This is the main spring of a prosthetic foot, carrying the wearer from the ankle to the toes and giving as they push off; carbon laminate is not available. Taking x from the back of the heel and z from the floor, an aluminium carrier sits on its flat top at z 44 from x 28 to 49, held by two M8 bolts at x 38, y ±8, and bears on it again with a foot at x 100, with free space between. At the front it joins a 1.2 mm sole strip that rises at 14° from the ball at x 186, with two M5 screws at x 211, y ±8. Behind the ball the strip falls toward it at 14° too; its underside is lowest at the ball, at z 5, and its upper face bends there at a radius of 60 mm. A 0.3 mm wear tape on the strip parts the two from x 168 to 201. Each step can put 1,600 N upward at x 215, in a damp shoe, and we build 1,500 feet a year.

Without laminate, the leaf needs a metal that stores much energy at high stress, so I take spring steel at 47 HRC. It is forged with stock on every face, then milled all over, because forged skin would start fatigue cracks, and finally hardened, polished and zinc-flake coated.

The load's moment is greatest at x 100 and falls toward the toe, so the thickness follows it: 7.6 mm under the carrier's foot and 3 mm at the tip, 30 mm wide throughout. At x 150 the leaf is 5.55 mm thick, and 1,600 × 65 / 154 mm³ gives 675 MPa. Each step swings it from zero, so by 338 MPa either side of a mean of 338 MPa. With a fatigue limit of 450 MPa in full reversal and a strength of about 1,500 MPa, 338 / 450 + 338 / 1,500 = 0.98 of what the steel bears. That leaves no margin when the whole load is on the toe end, so it needs a test.

At the bolts it is 6 mm thick. Ahead of them it thins to 2.9 mm, so it also flexes under the carrier. Holes are 8.5 and 5.5 mm. Behind, it ends in an upturned, finely fluted tail.

The part in build123d (millimetres):

```python
"""Forefoot spring."""

import math
from build123d import *

FOOT_LENGTH = 260
FLOOR_Z = 5
PIVOT_X, PIVOT_Z = 84, 70
M5_CLEAR = 5.5
M8_CLEAR = 8.5
BASE_Z = -26
BOLT_X = -46
BOLT_Y = 8
SEAT_Z = PIVOT_Z + BASE_Z
SOLE_T = 1.2
SOLE_HEEL_X, BALL_X, SOLE_ANGLE, SOLE_BEND_R = 58, 186, 14, 60  # the arch rises, falls to the ball, and the toe rises again at one angle
ROOT_T, LEAF_WAIST_T, LEAF_T, LEAF_TIP_T = 6, 2.7, 7.6, 3  # at the bolts, between them and the carrier's foot, under that foot, at the toe
LEAF_ROOT_X, LEAF_WAIST_X, LEAF_FOOT_X = 45.5, 53, 100
LEAF_KNEE, LEAF_BALL = ((112, 42), (112.8, 42)), ((179.8, SOLE_BEND_R), (182.4, 59))  # x and radius, under and over
LEAF_TIP, LEAF_W, LEAF_END_R = 224, 30, 8
LINER_T = 0.3
PAD_X = (202.5, 205.5)
TAIL_X, TAIL_TOP, TAIL_T, TAIL_LEAN, TAIL_R = 20.4, 64, 1.8, 5, (9, 5)
FLUTES, FLUTE_PITCH, FLUTE_W, FLUTE_DEPTH, FLUTE_END_Z, FLUTE_CUTTER_D = 14, 2, 1, 0.3, 51, 12  # the fine ribs down the tail's face
TOE_SCREW_X = 211
TOE_SCREW_Y = 8


def tan(degrees):
    return math.tan(math.radians(degrees))


def sole_line(lift):
    """The sole spring's side line, lift above its underside."""
    slope, cos, hollow_r = tan(SOLE_ANGLE), math.cos(math.radians(SOLE_ANGLE)), SOLE_BEND_R + SOLE_T - lift
    heel = (SOLE_HEEL_X - lift * tan(SOLE_ANGLE / 2), FLOOR_Z + lift)
    ball = FLOOR_Z + lift + hollow_r * (1 - 1 / cos)
    crown = (heel[0] + BALL_X + (ball - heel[1]) / slope) / 2
    return [(0, heel[1]), (*heel, hollow_r), (crown, ball + (BALL_X - crown) * slope, SOLE_BEND_R + lift), (BALL_X, ball, hollow_r),
            (FOOT_LENGTH, ball + (FOOT_LENGTH - BALL_X) * slope)]


def on_ramp(x, lift):
    """A place (x, z) on the keel's rising toe."""
    return x, sole_line(lift)[-2][1] + (x - BALL_X) * tan(SOLE_ANGLE)


def toe_screws(lift):
    x, z = on_ramp(TOE_SCREW_X, 0)
    return [Location((x, side * TOE_SCREW_Y, z), (0, -SOLE_ANGLE, 0)) * Location((0, 0, lift)) for side in (-1, 1)]


def outline(corners, plane=Plane.XZ):
    """A sketch through corners (u, v) or (u, v, radius)."""
    with BuildSketch(plane) as sketch:
        with BuildLine():
            Polyline([c[:2] for c in corners], close=True)
        make_face()
        for u, v, radius in (c for c in corners if len(c) == 3):
            fillet(sketch.vertices().sort_by_distance((u, v))[0], radius)
    return sketch.sketch


def on_tail(z, thick=0.0):
    """A place (x, z) on the tail's back, or that far ahead of it."""
    return TAIL_X + thick + (TAIL_TOP - z) * tan(TAIL_LEAN), z


def leaf_under():
    root, waist, foot = (SEAT_Z - t for t in (ROOT_T, LEAF_WAIST_T, LEAF_T))
    (knee, knee_r), (ball, ball_r), lined = LEAF_KNEE[0], LEAF_BALL[0], SOLE_T + LINER_T
    return [on_tail(TAIL_TOP), (*on_tail(root), TAIL_R[0]), (LEAF_ROOT_X, root, 3), (LEAF_WAIST_X, waist, 8), (LEAF_FOOT_X, foot, 30), (knee, foot, knee_r),
            (*on_ramp(ball, lined), ball_r - LINER_T), (*on_ramp(PAD_X[0], lined), 8), (*on_ramp(PAD_X[1], SOLE_T), 8), on_ramp(FOOT_LENGTH, SOLE_T)]


def leaf_over():
    (knee, knee_r), (ball, ball_r), lift = LEAF_KNEE[1], LEAF_BALL[1], SOLE_T + LEAF_TIP_T
    return [on_ramp(FOOT_LENGTH, lift), (*on_ramp(ball, lift), ball_r), (knee, SEAT_Z, knee_r), (*on_tail(SEAT_Z, TAIL_T), TAIL_R[1]), on_tail(TAIL_TOP, TAIL_T)]


def leaf_side():
    with BuildSketch() as side:
        add(outline(leaf_under() + leaf_over(), Plane.XY))
        Rectangle(2 * LEAF_TIP, FOOT_LENGTH, mode=Mode.INTERSECT)
    return Plane.XZ * side.sketch


def flute_line():
    """The way of the flutes' cutter down the tail's face, as (x, z)."""
    ahead = TAIL_T + FLUTE_CUTTER_D / 2 - FLUTE_DEPTH
    return on_tail(TAIL_TOP + FLUTE_CUTTER_D / 2, ahead), on_tail(FLUTE_END_Z, ahead)


def keel_bolts(z):
    return [(PIVOT_X + BOLT_X, side * BOLT_Y, z) for side in (-1, 1)]


half, (top, end) = LEAF_W / 2, flute_line()
with BuildPart() as flute:
    with BuildSketch(Plane.XZ):
        SlotCenterPoint(top, end, FLUTE_CUTTER_D)
    extrude(amount=FLUTE_W / 2, both=True)
with BuildPart() as leaf:
    extrude(leaf_side(), half, both=True)
    fillet(leaf.faces().sort_by(Axis.X)[-1].edges().filter_by(Axis.Z), LEAF_END_R)
    extrude(outline([(-half, 0), (half, 0), (half, TAIL_TOP, LEAF_END_R), (-half, TAIL_TOP, LEAF_END_R)], Plane.YZ), FOOT_LENGTH, (1, 0, 0), mode=Mode.INTERSECT)
    with GridLocations(0, FLUTE_PITCH, 1, FLUTES):
        add(flute.part, mode=Mode.SUBTRACT)
    with Locations(*keel_bolts(SEAT_Z)):
        Hole(M8_CLEAR / 2)
    with Locations(*toe_screws(SOLE_T + LEAF_TIP_T)):
        Hole(M5_CLEAR / 2, LEAF_TIP_T)

result = leaf.part
```
